- Covers the battery and aerial of a palm-sized quadcopter, and must come off by hand.
- Datum: centre of the circuit board's top face, nose to −y, z up. The board is 1.2 mm thick.
- The board offers four teeth, 2 mm wide, pointing outward. Their tips are at (±9.95, −4.9) and (±9.2, 12), turned 4° and 14° from x. There is open space beyond each.
- Battery: x ±7, y −7.9 to 10.1, top at z 7. Its long edges are rounded 1.8 mm, those of its front end 1.7 mm.
- Aerial wire: along the centre line, up to z 9.9.
- A charging plug enters from the tail at y 17, below z 3.5.
- Propellers sweep 29.5 mm circles about (±18, ±18), with their lowest edges at z 12.7.
- Every tenth of a gram costs flight time. Falls are frequent.
- 200,000 a year; at most three side actions in the mould.

Low mass and repeated unclipping point to polypropylene, moulded with a 0.85 mm wall. It is light and bends without cracking.

The shell arches to about 11 mm over the board, clear of the aerial and below the blades. Its tail is cut away for the charging plug. Openings in roof, nose and sides remove material. The roof vents form in the direction of opening; one slide at the nose and one on each side form the rest.

Four tabs reach 3.6 mm below the board's top. Each has an eye 2.4 mm wide for a 2 mm tooth, with at least 0.8 mm of plastic left on either side at the front tabs. The rear tabs stand at 14° to their slide, which narrows one side of each to 0.65 mm at the outer face. The eye is 1.35 mm high, so it still latches on a board 0.15 mm too thick. A lead-in, 0.65 mm wide and 1.4 mm high, spreads the tab over the 0.45 mm tooth as the canopy is pushed down.

The part in CadQuery (millimetres):

```python
"""Canopy."""

import cadquery as cq

FRAME_T = 1.2
CATCHES = [((9.5, -4.9), 4), ((8.75, 11.9), 14)]     # canopy stirrups: inner face and turn
TOOTH_W, TOOTH_REACH = 2, 0.45
CATCH_PLAY = 0.15                           # under the board's teeth, so that the stirrups latch on a thick board
CANOPY_T, RELIEF, DENT = 0.85, 0.25, 0.1
CANOPY = [[(9.3, -9.6, -1.5), (7.7, -11.7, -1.5), (5.6, -13.3, -1.5), (2.9, -14.4, -1.5), (0, -14.8, -1.5)],
          [(9.9, -8.4, -1.5), (8.4, -10.0, 1.2), (5.9, -12.0, 2.6), (3.0, -13.0, 2.8), (0, -13.3, 2.9)],
          [(10.2, -7, -1.5), (9.0, -8.2, 2.6), (6.4, -10.0, 5.7), (3.1, -11.2, 6.1), (0, -11.6, 6.3)],
          [(10.4, -5, -1.5), (9.5, -5.6, 3.4), (7.0, -6.6, 7.9), (3.4, -7.6, 8.6), (0, -8.0, 8.8)],
          [(10.5, -2, -1.5), (9.6, -2.0, 4.0), (7.2, -2.0, 9.2), (3.6, -2.5, 10.2), (0, -2.7, 10.5)],
          [(10.5, 3, -1.5), (9.6, 3.0, 4.3), (7.2, 3.0, 9.6), (3.7, 3.0, 10.9), (0, 3.0, 11.0)],
          [(10.4, 8, -1.5), (9.4, 8.0, 4.2), (7.0, 8.0, 9.4), (3.8, 8.0, 10.6), (0, 8.0, 10.4)],
          [(9.7, 12.5, -1.5), (8.3, 12.5, 4.0), (6.2, 12.5, 9.0), (3.7, 12.5, 9.8), (0, 12.5, 9.5)],
          [(8.6, 17, -1.5), (6.9, 17.0, 4.0), (5.5, 17.0, 9.3), (3.4, 17.0, 9.5), (0, 17.0, 8.8)]]
TAIL_FOOT, TAIL_TIP, TAIL_NOTCH = 14, 15.5, 14.9
SPINE = [(0, -11.9), (1.2, -11.8), (2.5, -10.3), (2, -8.5), (3.6, -2), (5.2, 3), (5.8, 4.6), (5.9, 10.5), (5.4, 16.2), (4.4, 16.2), (0, 6.5)]
ROOF_VENTS = [[(1, -10), (1, -7.3), (1.6, -3.7), (2.6, -0.5), (3.8, 2), (5.7, 4.4), (5.9, 1.3), (5.5, -1.8), (4.5, -5), (2.9, -8.2), (1.7, -9.8)],
              [(1, 3.2), (1.1, 6), (2.1, 9), (4.4, 12.2), (5, 9.8), (4.7, 7.6), (3.3, 4.8)]]                # x, y
SIDE_WINDOWS = [[(-6.4, 7.9), (-1.9, 9), (-0.3, 9.1), (-0.3, 6.6), (-1.4, 4.2), (-3.6, 2), (-5.9, 3.6)],
                [(3, 9.4), (5.8, 9.7), (9.5, 8.5), (8.6, 5.6), (6.8, 3), (3.1, 4.2)]]                       # y, height
SIDE_DENTS = [[(-6.2, 7.6), (-8.3, 5.8), (-9.3, 3.4), (-9.5, 1), (-7.6, 1), (-5.5, 4)], [(10.7, 8.8), (14.4, 8.7), (13, 3.6), (10.8, 7.4)]]
NOSE_WINDOWS = [[(1.1, 3.5), (6.1, 4.1), (6.4, 1.9), (4.6, 0.9), (1.2, 0.9)],
                [(2.8, 5.5), (4.2, 6.5), (5.8, 6.9), (6.4, 6.3), (6.3, 5.5), (4.6, 5.2)]]                   # x, height
STIRRUP_W, STIRRUP_H = 4.2, 3.6
STIRRUP_LEAD = (TOOTH_REACH + 0.2, 1.4)     # width and height of its 25 degree lead-in


def both_sides(half):
    """A closed outline from its right half, which starts and ends on x = 0."""
    return [*half, *((-x, *rest) for x, *rest in half[-2:0:-1])]


def flipped(points):
    return [(-x, y) for x, y in points[::-1]]


def outline(points, radius):
    """A sketch inside these corners, rounded."""
    return cq.Sketch().polygon([*points, points[0]]).vertices().fillet(radius)


def hoops(rows):
    """A smooth solid through hoops that stand on a plane under the board's top face."""
    wires = []
    for row in rows:
        points = [cq.Vector(*p) for p in [*row, *((-x, y, z) for x, y, z in row[-2::-1])]]
        arch = cq.Edge.makeSpline(points, parameters=list(range(len(points))))
        wires.append(cq.Wire.assembleEdges([arch, cq.Edge.makeLine(points[-1], points[0])]))
    return cq.Solid.makeLoft(wires)


def canopy_body(depth=0):
    """The canopy's outer form; with a depth, the same hoops so much further in."""
    body = hoops(CANOPY)
    if not depth:
        return body
    skin, rows = max(body.Faces(), key=lambda f: f.Area()), []
    for row in CANOPY:
        moved = [cq.Vector(*p) - skin.normalAt(cq.Vector(*p)).normalized() * depth for p in row]
        rows.append([(q.x, p[1] + depth if row is CANOPY[-1] else q.y, p[2] - depth if p[2] < 0 else q.z) for p, q in zip(row, moved)])
    return hoops(rows)


def canopy_skin():
    """With the raised spine that forks into the tail fins."""
    return (
        cq.Workplane("XY", origin=(0, 0, 4))
        .polyline(both_sides(SPINE)).close()
        .extrude(9)
        .intersect(cq.Workplane(obj=canopy_body(-RELIEF)))
        .union(cq.Workplane(obj=canopy_body()))
    )


def canopy_tail():
    """What is cut off behind the slanted pillars and the notched spoiler."""
    notch = (
        cq.Workplane("XY", origin=(0, 0, 6))
        .polyline([(0, TAIL_NOTCH), (5.5, TAIL_TIP + 0.1), (0, 18), (-5.5, TAIL_TIP + 0.1)]).close()
        .extrude(8)
    )
    return (
        cq.Workplane("YZ")
        .polyline([(TAIL_FOOT, -3), (25, -3), (25, 14), (TAIL_TIP, 14), (TAIL_TIP, 9), (TAIL_FOOT, 0)]).close()
        .extrude(14, both=True)
        .union(notch)
    )


def roof_vents():
    vents = cq.Workplane("XY")
    for vent in ROOF_VENTS:
        for corners in (vent, flipped(vent)):
            vents = vents.union(cq.Workplane("XY", origin=(0, 0, 5.5)).placeSketch(outline(corners, 0.1)).extrude(8))
    return vents


def nose_windows():
    windows = cq.Workplane("XY")
    for window in NOSE_WINDOWS:
        for corners in (window, flipped(window)):
            windows = windows.union(cq.Workplane("XZ", origin=(0, -7.6, 0)).placeSketch(outline(corners, 0.25)).extrude(12))
    return windows


def side_windows(side):
    windows = cq.Workplane("XY")
    for dent in SIDE_DENTS:
        windows = windows.union(cq.Workplane("YZ", origin=(side * 5, 0, 0)).placeSketch(outline(dent, 0.2)).extrude(side * 9.9))
    windows = windows.cut(cq.Workplane(obj=canopy_body(DENT)))
    for window in SIDE_WINDOWS:
        windows = windows.union(cq.Workplane("YZ", origin=(side * 5.9, 0, 0)).placeSketch(outline(window, 0.3)).extrude(side * 9))
    for (x, y), _ in CATCHES:                                           # the eyes of the stirrups
        eye = cq.Workplane("XY").box(6, TOOTH_W + 0.4, FRAME_T + CATCH_PLAY)
        windows = windows.union(eye.translate((side * (x - 0.6 + 3), y, -(FRAME_T + CATCH_PLAY) / 2)))
    return windows


def stirrups():
    """Four tabs that reach down outside the board's teeth and snap over them."""
    tab = (
        cq.Workplane("XZ")
        .polyline([(0, 0), (0, STIRRUP_LEAD[1] - STIRRUP_H), (STIRRUP_LEAD[0], -STIRRUP_H), (CANOPY_T, -STIRRUP_H), (CANOPY_T, 0)]).close()
        .extrude(STIRRUP_W / 2, both=True)
    )
    tabs = cq.Workplane("XY")
    for side in (1, -1):
        for (x, y), turn in CATCHES:
            angle = turn if side > 0 else 180 - turn
            tabs = tabs.union(tab.rotate((0, 0, 0), (0, 0, 1), angle).translate((side * x, y, 0)))
    return tabs


canopy = (
    canopy_skin()
    .intersect(cq.Workplane("XY").box(60, 60, 30, centered=(True, True, False)))
    .cut(cq.Workplane(obj=canopy_body(CANOPY_T)))
    .cut(canopy_tail())
    .union(stirrups())
    .cut(roof_vents())
    .cut(nose_windows())
    .cut(side_windows(1))
    .cut(side_windows(-1))
)

result = canopy
```
